- Job: closes a quadcopter's frame from below, clamps its four arms and carries the nose.
- Coordinates from the frame centre, x forward, y left, in mm.
- Arm screws, M3, pass up through it at (±20, ±24.5) and (±12, ±6.5).
- Posts for the roof stand on it at (31, ±12) and (72, ±12), with M3 screws from below.
- Two camera plates, 2 mm thick, stand on edge at y = ±10.5. Each has square-cornered tabs, 5 mm long and 2 mm deep, at x = 39 and 63.5. Allow 0.3 mm of play all round.
- A capacitor, 12.5 mm across and 20 mm long, lies along x, centred at (38, 0), and needs tying down.
- A 2 mm hex key must reach screws above at (±15.25, ±15.25).
- At full thrust, an arm's inner end presses down with about 110 N.
- The aircraft lands on this side; 1,500 a year.

Flat neighbours and a modest volume call for a routed sheet: 2.5 mm phenolic laminate, about 102 × 60 mm. It is wide over the arm roots and runs forward as a nose under the camera.

All the M3 positions are 3.2 mm clearance holes, because the threads are in the parts above. Four more 3.2 mm holes let the hex key through.

The camera plates' tabs enter slots of 5.6 × 2.6 mm, which gives the 0.3 mm of play. A router leaves round corners that would foul square tabs, so the cutter runs 0.8 mm radius reliefs into each corner.

Two windows, between 3.5 and 7.4 mm each side of the centre line, let a cable tie pass under the plate and round the capacitor. Further windows on the centre line save mass.

The model, in build123d:

```python
"""Front plate."""

from build123d import *

ROTORS = {"rear right": (-1, -1), "front right": (1, -1), "front left": (1, 1), "rear left": (-1, 1)}
LOWER_T = 2.5
M3_CLEAR = 3.2
FRONT_POSTS = [(72, 12), (31, 12)]
OUTER_BOLT = (20, 24.5)
INNER_BOLT = (12, 6.5)
STACK = 30.5  # standard 30.5 mm flight stack
FRONT_EDGE = [(76.5, 0, 60), (75, 15.3, 3), (40, 15.3, 35), (20.5, 31.5, 5), (0, 14, 5), (-23, 33, 5), (-26.5, 21, 10), (-17, 0, 8)]
FRONT_WINDOW = [(44, 0, 1), (58.5, 7, 2), (62.5, 0, 5)]
FRONT_TIE_WINDOW = [(35, 3.5, 1), (42, 3.5, 1.5), (47, 7.4, 1), (35, 7.4, 1)]
FRONT_VENT = [(20, 0, 1), (28, 6, 1), (28, 0, 0)]
CAMERA_W = 19
CHEEK_T = 2
CHEEK_Y = (CAMERA_W + CHEEK_T) / 2
TAB_XS = (39, 63.5)
TAB_W = 5
TAB_PLAY = 0.3  # all round each tab: 0.1 for the sheet, 0.1 for half the camera's width and 0.1 for the router
SLOT_L, SLOT_W = TAB_W + 2 * TAB_PLAY, CHEEK_T + 2 * TAB_PLAY
DOG_BONE_R, DOG_BONE_IN = 0.8, 0.55  # the cutter runs into each corner of a slot


def both_sides(points):
    return [(x, side * y) for x, y in points for side in (-1, 1)]


def four_corners(x, y):
    return [(i * x, j * y) for i, j in ROTORS.values()]


def flipped(corners):
    return [(x, -y, r) for x, y, r in reversed(corners)]


def whole(half):
    """The outline of which the left half is given."""
    return [c for c in half if c[1] or c[2]] + flipped(half[1:-1])


def outline(corners, plane=Plane.XY):
    with BuildSketch(plane) as sketch:
        with BuildLine():
            FilletPolyline([c[:2] for c in corners], radius=[c[2] for c in corners], close=True)
        make_face()
    return sketch.sketch


ARM_BOLTS = four_corners(*OUTER_BOLT) + four_corners(*INNER_BOLT)
STACK_HOLES = four_corners(STACK / 2, STACK / 2)
TAB_SLOTS = both_sides([(x, CHEEK_Y) for x in TAB_XS])


def tab_slots():
    with BuildSketch() as slots:
        with Locations(TAB_SLOTS):
            Rectangle(SLOT_L, SLOT_W)
            with Locations(four_corners(SLOT_L / 2 - DOG_BONE_IN, SLOT_W / 2 - DOG_BONE_IN)):
                Circle(DOG_BONE_R)
    return slots.sketch


with BuildPart() as plate:
    extrude(outline(whole(FRONT_EDGE)), LOWER_T, dir=(0, 0, 1))
    for window in (whole(FRONT_WINDOW), whole(FRONT_VENT), FRONT_TIE_WINDOW, flipped(FRONT_TIE_WINDOW)):
        extrude(outline(window), LOWER_T, both=True, mode=Mode.SUBTRACT)
    extrude(tab_slots(), LOWER_T, mode=Mode.SUBTRACT)
    with Locations(ARM_BOLTS + both_sides(FRONT_POSTS)):
        Hole(M3_CLEAR / 2)
    with Locations(STACK_HOLES):  # a key reaches the stack screws
        Hole(M3_CLEAR / 2)

result = plate.part
```
